Cover for a valve housing that rides on a robot's slide. It keeps dust and fingers out and comes off for service without unplugging anything. 300 a year.

Datum: z = 0 top of the slide plate, x = 0 the housing's front flanges, y = 0 its middle.
- The housing's frame already closes top, bottom and back. It is 128 mm wide, 161 mm high and 86 mm deep toward -x.
- Its flanges have M4 nuts at y = ±53, z = 14 and 147.
- Behind the frame a cable chain's end stands out another 25 mm and should be screened at its sides.
- An 8 mm hose and a 7 mm cable enter through the side at y = -64, between x = -55 and -37, 12.5 mm above the slide.
- The vacuum generator at y = 0, z = 112 and the end of the valve manifold at y = 32, z = 59 must be reachable with the cover on.

Three sides are open, so the cover is a U: 1.21 mm DC01, laser-cut, bent twice and powder-coated. It carries no load, and thin sheet keeps the slide light.

It is 134 mm wide outside, which leaves 1.8 mm on each side of the frame, and starts 1 mm above the slide plate. The sides run back 116 mm and so cover the chain's end as well as the frame.

Hose and cable lie in a notch, 24 mm wide and 25 mm high, that is open at the lower edge. It runs from x = -58 to -34, which leaves 3 mm beside the lines and at most 10 mm above and below them, so a 12 mm finger stops there. A 44 mm notch, as wide as the chain that brings the lines, would leave 23 mm free beside the cable and let the finger in. With the four M4 screws out, the cover moves a little forward, lifts 25 mm to clear the lines and the frame's 22 mm lower flange, and slides away. A closed hole would trap them.

Two openings in the front give access while it is on: 56 x 30 mm at the vacuum generator and 20 x 52 mm at the manifold's end. Both have 4 mm corners.

A 12 mm finger would pass both openings, so a flat steel lid closes them. It is a piece of its own, cut from the same sheet and coated alike: 80 x 104 mm, from y = -33 to 47 and z = 28 to 132, which laps 5 mm over the openings' edges. Two M4 x 6 screws on lock washers go through 4.5 mm holes in the lid into clinch nuts in the cover, at y = -10, z = 45 and 80. The nuts' threads are plugged for the coating. The lid comes off while the cover stays on, and adds 80 g.

Dust would still get in at the notch and through the 1.8 mm beside the frame. So a pad of soft EPDM foam, 34 x 32 x 10 mm, is glued inside the coated cover from x = -63 to -29 and z = 0 to 32 and slit from below for the two lines. It presses on the frame's 1.9 mm floor. Each side has strips of the same foam, 10 mm wide and 3 mm thick, where the frame's top, back and lower edges meet it; they are squeezed to 1.8 mm. The lower strip hangs 1 mm below the sheet, down to the slide plate, and leaves room for the pad. The sides are spread a little by hand as the cover goes on or off, so that the frame's edges don't tear the foam.

The model, in CadQuery, is the bent sheet alone, with the holes for the lid's clinch nuts but without lid, screws, nuts and foam:

```python
"""Valve cover. It lifts off the cables and slides away; none has to be unplugged.

Drawn where it sits on the robot: the brief's datum is at x = 250.79, y = -225, z = 696.
"""

import cadquery as cq

GAUGE_18 = 1.21
CROSS_CHAIN_X = 215
SLIDE_Z1 = 696
VALVE_X0, VALVE_X1, VALVE_Y0, VALVE_Y1, VALVE_TOP = 164.5, 252, -292, -158, 857
CLEAR = {2.9: 3.4, 3: 3.4, 4: 4.5, 5: 5.5, 6: 6.6, 8: 9, 12: 13.5}
CLINCH_HOLE = 5.4
CUT_DEPTH = 10

VALVE_COVER_SCREWS = [(y, z) for y in (VALVE_Y0 + 14, VALVE_Y1 - 14) for z in (SLIDE_Z1 + 14, VALVE_TOP - 14)]
MANIFOLD_Z, EJECTOR_Z = 755, 808
EJECTOR_Y = (VALVE_Y0 + VALVE_Y1) / 2
# they hold the lid over both front openings, which is a piece of its own
LID_SCREWS = [(EJECTOR_Y - 10, z) for z in (SLIDE_Z1 + 45, SLIDE_Z1 + 80)]

# the folded sheet: a front and two sides, bent with an inside radius of its thickness
x = VALVE_X0 - 30
cover = (
    cq.Workplane("XY", origin=(x, VALVE_Y0, SLIDE_Z1 + 1))
    .box(VALVE_X1 - x, VALVE_Y1 - VALVE_Y0, VALVE_TOP - SLIDE_Z1 - 1, centered=False)
    .edges("|Z and >X")
    .fillet(2 * GAUGE_18)
    .faces("<X or <Z or >Z")
    .shell(-GAUGE_18)
)

# too narrow for a finger beside the lines
line_notch = (
    cq.Workplane("XY")
    .box(24, CUT_DEPTH, 36)
    .edges("|Y")
    .fillet(5)
    .translate((CROSS_CHAIN_X - 10, VALVE_Y0, SLIDE_Z1 + 8))
)
ejector_opening = (
    cq.Workplane("XY")
    .box(CUT_DEPTH, 56, 30)
    .edges("|X")
    .fillet(4)
    .translate((VALVE_X1, EJECTOR_Y, EJECTOR_Z))
)
manifold_opening = (
    cq.Workplane("XY")
    .box(CUT_DEPTH, 20, 52)
    .edges("|X")
    .fillet(4)
    .translate((VALVE_X1, VALVE_Y1 - 35, MANIFOLD_Z))
)
cover = cover.cut(line_notch).cut(ejector_opening).cut(manifold_opening)

# Thin sheet is not tapped: the lid's screws take self-clinching nuts.
front = cq.Workplane("YZ", origin=(VALVE_X1, 0, 0))
cover = cover.copyWorkplane(front).pushPoints(VALVE_COVER_SCREWS).hole(CLEAR[4], CUT_DEPTH / 2)
cover = cover.copyWorkplane(front).pushPoints(LID_SCREWS).hole(CLINCH_HOLE, CUT_DEPTH / 2)

result = cover
```
